- Job: the can of a 12 V motor. It holds two magnet arcs and the front bearing, carries magnetic flux and closes the motor.
- Datum: shaft axis; z forward from the can's open mouth; angles from the terminals.
- Magnets: outer radius 31.95, z 23.5 to 63.5. A separate steel ring will go round the can there to share the flux.
- Bearing: 22 x 7, z 78.5 to 85.5, set in retaining compound; 8 mm shaft passes on.
- End shield: 2 mm plate against the mouth, radius 35, with four notches 4.54 wide at 16 mm either side of the centre line that runs from 90° to -90°, cut in to radius 31.98. 5 mm is free behind it.
- Terminal block at 0°: 19 wide, up to z 11.5.
- Cooling air arrives at z 14.5, -132° and -102°, and leaves at the front.
- Wheel boss, 14 across, starts at z 90.5.
- Torque reaction: 2.5 N m at a cold start.
- 200,000 a year; damp air.

A magnetic can with a bearing seat in line with its bore is a deep-drawing job. I use 2 mm zinc-coated DX54D, which carries flux and resists damp. The bore is 64 mm, leaving 0.05 mm for glue behind the magnets. The front steps down to a nose, whose seat is sized to 22.02 mm so that the bearing slides in. Inside corners of 4 mm at the shoulder help the draw.

Holes are pierced after drawing: two 12 mm inlets where the air arrives, and six 8 mm vents in the front shoulder. A 19.4 mm notch in the mouth clears the terminal block.

Four tabs, 4.5 mm wide, enter the end shield's notches with 0.04 mm of play, so they centre it. Their ends are spread to 6.5 mm behind the plate. A cold start puts only 2,500 / 33 / 4 = 19 N sideways on each, so no screws are needed.

The model, in CadQuery:

```python
"""Yoke: the motor's can, built about z, the shaft's axis, with +x toward the terminals.

The open mouth lies at z = 21.5 (MOUTH_Z) here: take 21.5 off for heights from the mouth.
"""

import cadquery as cq

CUP_R = 39
SEAT_Z = 17.5
SEAT_T = 2
SPACER_L = 6
POCKET_X = (45.5, 48.5)
DUCT_AT = -117
BOSS_Z = 112
BEARING_D = 22
BEARING_W = 7
BEARING_Z = (11.2, 100)
SEAT_CORNER, SEAT_PLAY = 0.3, 0.02  # the seat is restruck to size; the bearing's outer ring is set in it with retaining compound
SHIELD_T, YOKE_T, BORE_R, SHOULDER_Z, DRAW_R = 2, 2, 32, 95, 4
SHIELD_Z = SEAT_Z + (SPACER_L - SEAT_T) / 2
MOUTH_Z, YOKE_R = SHIELD_Z + SHIELD_T, BORE_R + YOKE_T
SEAT_HOLE_D = 16
STAKE_X = 16
STAKE_W = 4.5
STAKE_HEAD = 6.5
STAKE_H = 1.5
VENTS, VENT_R, VENT_D = 6, 21.5, 8
INLETS, INLET_Z, INLET_D = (DUCT_AT - 15, DUCT_AT + 15), 36, 12
BLOCK_W = 19
BLOCK_TOP = 33


def yoke_form(t, mouth=MOUTH_Z):
    """All that lies within t of the yoke's inside."""
    nose, floor = (BEARING_D + SEAT_PLAY) / 2 + t, BEARING_Z[1] + BEARING_W + t
    wall, shoulder = BORE_R + t, SHOULDER_Z + t
    outer, inner, corner = DRAW_R + t, DRAW_R - t, SEAT_CORNER + t
    return (
        cq.Workplane("XZ")
        .moveTo(0, mouth)
        .lineTo(wall, mouth)
        .lineTo(wall, shoulder - outer)
        .tangentArcPoint((-outer, outer))
        .lineTo(nose + inner, shoulder)
        .tangentArcPoint((-inner, inner))
        .lineTo(nose, floor - corner)
        .tangentArcPoint((-corner, corner))
        .lineTo(0, floor)
        .close()
        .revolve(360, (0, 0, 0), (0, 1, 0))
    )


def stake_bands(width, z0, z1):
    """Two bands across the yoke's mouth; each meets its wall in two tabs."""
    return (
        cq.Workplane("XY", origin=(0, 0, z0))
        .pushPoints([(-STAKE_X, 0), (STAKE_X, 0)])
        .rect(width, 2 * CUP_R)
        .extrude(z1 - z0)
    )


# tabs, which centre the end shield and close the motor
stake_end = SHIELD_Z - STAKE_H
tabs = (
    stake_bands(STAKE_W, stake_end, MOUTH_Z)
    .union(stake_bands(STAKE_HEAD, stake_end, SHIELD_Z))
    .intersect(cq.Workplane("XY").circle(YOKE_R).circle(BORE_R).extrude(MOUTH_Z))
)

yoke = yoke_form(YOKE_T).cut(yoke_form(0)).union(tabs)

yoke = yoke.cut(cq.Workplane("XY").circle(SEAT_HOLE_D / 2).extrude(BOSS_Z))
yoke = yoke.cut(
    cq.Workplane("XY")
    .polarArray(VENT_R, 0, 360, VENTS)
    .circle(VENT_D / 2)
    .extrude(BOSS_Z)
)

# notch for the terminal block, and the inlets where the cooling air arrives
yoke = yoke.cut(
    cq.Workplane("XY", origin=(VENT_R, 0, MOUTH_Z)).box(
        POCKET_X[0] - VENT_R,
        BLOCK_W + 0.4,
        BLOCK_TOP + 0.3 - MOUTH_Z,
        centered=(False, True, False),
    )
)
for a in INLETS:
    yoke = yoke.cut(
        cq.Workplane("YZ", origin=(0, 0, INLET_Z))
        .circle(INLET_D / 2)
        .extrude(CUP_R)
        .rotate((0, 0, 0), (0, 0, 1), a)
    )

result = yoke
```
